On the mask aligner's fine rotation a sprung plunger keeps an arm pressed against its adjusting screw. Design the barrel that holds spring and plunger.

The datum is the arm's centre at mid-travel; distances run outward along the plunger. The plunger, stainless steel, 5.5 mm in diameter and 23.5 mm long, touches the arm at 4 mm and follows it 7.5 mm in and out. The arm swings on a radius of 61 mm, and so leans by 7° at either end. Behind it sits a spring 5.4 mm outside. It has to be 29.5 mm long at mid-travel, and then gives 14 to 29 N over the stroke. The fork's cheek lies between 12.5 and 25 mm and has an M8 x 0.5 thread right through it.

The plunger must not tilt or stick anywhere, as the user would feel that while aligning to 1 µm. The room is clean and at 20 to 25 °C. Quantity: 30 a year.

The spring's length sets the barrel's. Its seat must lie 4 + 23.5 + 29.5 = 57 mm from the arm's centre, 32 mm outside the cheek. So the barrel has a blind bore with a 3 mm bottom, a head 35 mm long and 10 mm in diameter, and a 12 mm threaded end. The head's shoulder stops on the cheek and so fixes the spring's force.

The bore is 5.6 mm, 0.1 mm over the plunger. It guides 14.5 mm of the plunger at mid-travel and still 7 mm when that is fully out. The tip then stands 16.5 mm out of the bore, and the leaning arm, as it pushes the plunger back, also pushes it sideways. Greased, at a friction of 0.15, the side force is tan(7° + 8.5°) = 0.28 of the push. The bore's two ends then bear 0.28 × (1 + 2 × 16.5 / 7) = 1.6 times the push, and their friction takes 0.15 × 1.6 = 0.24 of it, so the plunger doesn't jam. Dry, at 0.4, the same sum gives 1.3 times the push, and it would stick. So bore and tip need a thin film of clean-room grease. In its 0.1 mm of play the plunger can still lean by 0.1 / 7, or 0.8°; the screw places the arm, so this doesn't shift it.

The fine thread matters. At the undercut behind it the wall is (7.3 − 5.6) / 2 = 0.85 mm, while the usual 1.25 mm pitch, with its deeper undercut, would leave about 0.3 mm.

I turn it from brass, which a stainless plunger slides in without galling, and plate it with the bore plugged, so that this stays bare brass. There is a shallow groove round the head near its outer end.

CAD program (FreeCAD, mm):

```python
"""Plunger barrel. z = 0 is its shoulder, on the cheek's outer face 25 mm from the arm's centre; z points outward."""

import FreeCAD as App
import Part
from FreeCAD import Vector

ARM_D = 8
PLUNGER_L = 23.5
PLUNGER_BORE = 5.6
PLUNGER_PITCH = 0.5
PLUNGER_SPRING = dict(wire=0.7, outer=5.4, active_coils=24, free_length=51.5, fitted_length=29.5)  # music wire: 14 to 29 N keep the arm pressed against its adjusting screw
Z = Vector(0, 0, 1)


def revolved(outline):
    """A half section of corners (r, z), turned about z."""
    corners = [Vector(r, 0, z) for r, z in outline]
    profile = Part.Face(Part.makePolygon(corners + corners[:1]))
    return profile.revolve(Vector(0, 0, 0), Z, 360)


def turned(start, *steps, edge):
    """A stepped round along z: from start, each step (diameter, to). The ends are chamfered by a pair of sizes."""
    outline, z = [], start
    for d, to in steps:
        outline += [(d / 2, z), (d / 2, to)]
        z = to
    first, last = outline[0][0], outline[-1][0]
    low, high = edge
    return revolved([(0, start), (first - low, start), (first, start + low), *outline[1:-1], (last, z - high), (last - high, z), (0, z)])


def groove(radii, z, width):
    inner, outer = radii
    low, high = z - width / 2, z + width / 2
    return revolved([(inner, low), (outer, low), (outer, high), (inner, high)])


def relief(d, shoulder, way, pitch):
    """The undercut of an outside thread that runs that way from a shoulder."""
    width = max(2 * pitch, 1.5)
    return groove((d / 2 - 0.7 * pitch, d / 2), shoulder + way * width / 2, width)


FORK_W = 50

part = turned(-12, (8, 0), (10, 35), edge=(0.4, 0.6))
part = part.cut(groove((4.6, 5), 31, 0.6))
part = part.cut(relief(8, 0, -1, PLUNGER_PITCH))
bore_end = ARM_D / 2 + PLUNGER_L + PLUNGER_SPRING["fitted_length"] - FORK_W / 2
part = part.cut(Part.makeCylinder(PLUNGER_BORE / 2, bore_end + 12, Vector(0, 0, -12)))

result = part.removeSplitter()
Part.show(result)
```
